On top of each arm of a small drone stand a hot motor and a rotor bearing, which fingers must not reach. Datum: rotor axis x 0, y 0; hinge toward -x; z from the ground; mm.

- Arm: deck z 31.4, with a lip of outer radius 11.5, 1 high, in three arcs: from -30° to 30° about +x, and from 60° to 115° on either side. Holes for 1.7 x 5 screws from below at (6.5, ±6.5), heads at z 30.3.
- Motor: 8.5 across at x -8.4, top z 39.5, leads looping up to z 43. It sheds about 1 W to air, and must not climb out of its socket.
- Bearing: at most 6.6 across, to z 42. A turning sleeve, 4.5 across, rises from it.
- Propeller blades sweep above z 48.5; stay below z 47.
- Stay within 15.5 of the rotor axis: with the arms folded, the next rotor axis, under the same cover, is 31.4 away, and the drone's body 16.
- No flight load, only handling.
- 400,000 a year.

Motor and bearing stand 8.4 mm apart, so the cover is a round dome with a bulge on the hinge side. I mould it in ABS with 1.0 mm walls. The dome is 12.6 mm in radius and ends at z 45.5, about 3 mm under the blades. Its inside clears the arm's lip by 0.06 to 0.08 mm a side, which centres it.

The plastic over the motor's outer edge lies at z 39.6, 0.1 mm above the can, so the motor cannot work its way up. The rest of the dome leaves room for the leads.

Four slots, 3.6 mm wide, cut roof and shoulder above z 41.5, and two slits of 1.1 mm open the bulge beside the motor; air passes there, but a finger does not. The neck hole is 5.6 mm, about 0.5 mm clear of the sleeve all round.

Two 3.4 mm bosses take the screws from below, so no heads show on top. Ribs 0.9 mm thick tie them to the wall.

The part in CadQuery (millimetres):

```python
"""Pod cover."""

import math
import cadquery as cq

THIN = 1.0
DRAFT, LONG_DRAFT = 1.0, 0.6
GAP = 0.1  # running play a side
PILOT_D = 1.35
BOSS_D = 3.4
ARM_Z1 = 31.4
POD_R, POD_SHOULDER_Z, POD_TOP_R, POD_TOP_Z, NECK_HOLE_D = 12.6, 41, 9.7, 45.5, 5.6
SLOT_W, SLOT_R, SLOT_Z, SLIT_W, SLIT_Y, SLIT_Z = 3.6, 6.5, 41.5, 1.1, 2.3, 34.7
BULGE_R = 6.6
COVER_SCREW = (6.5, 6.5)
MODULE = 0.3
PINION_TEETH = 9
GEAR_TEETH = 47
MOTOR_X = -MODULE * (PINION_TEETH + GEAR_TEETH) / 2
MOTOR_D = 8.5
MOTOR_L = 20
MOTOR_Z = 19.5
TUBE_Z = 42
SIDES = (1, -1)


def lean(height, draft=DRAFT):
    return abs(height) * math.tan(math.radians(draft))


def turned(points):
    """A profile of (r, z), revolved about Z."""
    return cq.Workplane("XZ").polyline(points).close().revolve(360, (0, 0, 0), (0, 1, 0))


def rib(x0, x1, y0, y1, tip, root, draft=DRAFT):
    """A rib or pocket that has its size at the height tip, and widens toward root."""
    grow = 2 * lean(root - tip, draft)
    return (
        cq.Workplane("XY", origin=((x0 + x1) / 2, (y0 + y1) / 2, tip))
        .rect(x1 - x0, y1 - y0)
        .workplane(offset=root - tip)
        .rect(x1 - x0 + grow, y1 - y0 + grow)
        .loft(ruled=True)
    )


def pilot(x, y, floor, mouth, d=PILOT_D, lead=0.15):
    """A cored hole for a tapping screw, open downward."""
    widening = lean(mouth - floor, LONG_DRAFT)
    r0 = (d - widening * 1.5) / 2
    r1 = r0 + widening
    return turned([(0, floor), (r0, floor), (r1, mouth + lead), (r1 + lead, mouth), (0, mouth)]).translate((x, y, 0))


def cover_body(inset=0):
    dome = turned([
        (0, ARM_Z1 - inset),
        (POD_R - inset, ARM_Z1 - inset),
        (POD_R - 0.2 - inset, POD_SHOULDER_Z - inset * 0.3),
        (POD_TOP_R - inset * 0.55, POD_TOP_Z - inset),
        (0, POD_TOP_Z - inset),
    ])
    r = BULGE_R - 0.3 - inset
    height = MOTOR_Z + MOTOR_L + GAP + THIN - ARM_Z1
    bulge = cq.Solid.makeCone(r + lean(height), r, height, cq.Vector(MOTOR_X, 0, ARM_Z1 - inset))
    return dome.union(cq.Workplane(obj=bulge))


def slot(plane, w):
    return (
        plane.moveTo(POD_R + 1, -w / 2)
        .lineTo(POD_R + 1, w / 2)
        .lineTo(SLOT_R, w / 2)
        .threePointArc((SLOT_R - w / 2, 0), (SLOT_R, -w / 2))
        .close()
    )


def make_pod_cover():
    x, y = COVER_SCREW
    part = cover_body().cut(cover_body(THIN))
    core = cover_body(THIN / 2)

    height = POD_TOP_Z - THIN / 2 - ARM_Z1
    for s in SIDES:
        boss = cq.Solid.makeCone(BOSS_D / 2, BOSS_D / 2 + lean(height, LONG_DRAFT), height, cq.Vector(x, s * y, ARM_Z1))
        part = part.union(cq.Workplane(obj=boss).intersect(core))
    for s in SIDES:
        web = rib(math.hypot(x, y), POD_R, -0.45, 0.45, ARM_Z1, POD_TOP_Z, LONG_DRAFT)
        part = part.union(web.rotate((0, 0, 0), (0, 0, 1), s * 45).intersect(core))
    for s in SIDES:
        part = part.cut(pilot(x, s * y, ARM_Z1 + 8, ARM_Z1))

    lower = slot(cq.Workplane("XY", origin=(0, 0, SLOT_Z)), SLOT_W)
    vent = slot(lower.workplane(offset=POD_TOP_Z + 1 - SLOT_Z), SLOT_W + 0.2).loft(ruled=True)
    for a in range(0, 360, 90):
        part = part.cut(vent.rotate((0, 0, 0), (0, 0, 1), a))
    for s in SIDES:
        part = part.cut(rib(MOTOR_X - BULGE_R - 1, MOTOR_X - MOTOR_D / 2, s * SLIT_Y - SLIT_W / 2, s * SLIT_Y + SLIT_W / 2, SLIT_Z, SLOT_Z))

    neck = cq.Workplane("XY", origin=(0, 0, TUBE_Z)).circle(NECK_HOLE_D / 2).extrude(POD_TOP_Z - TUBE_Z)
    return part.cut(neck)


result = make_pod_cover()
```
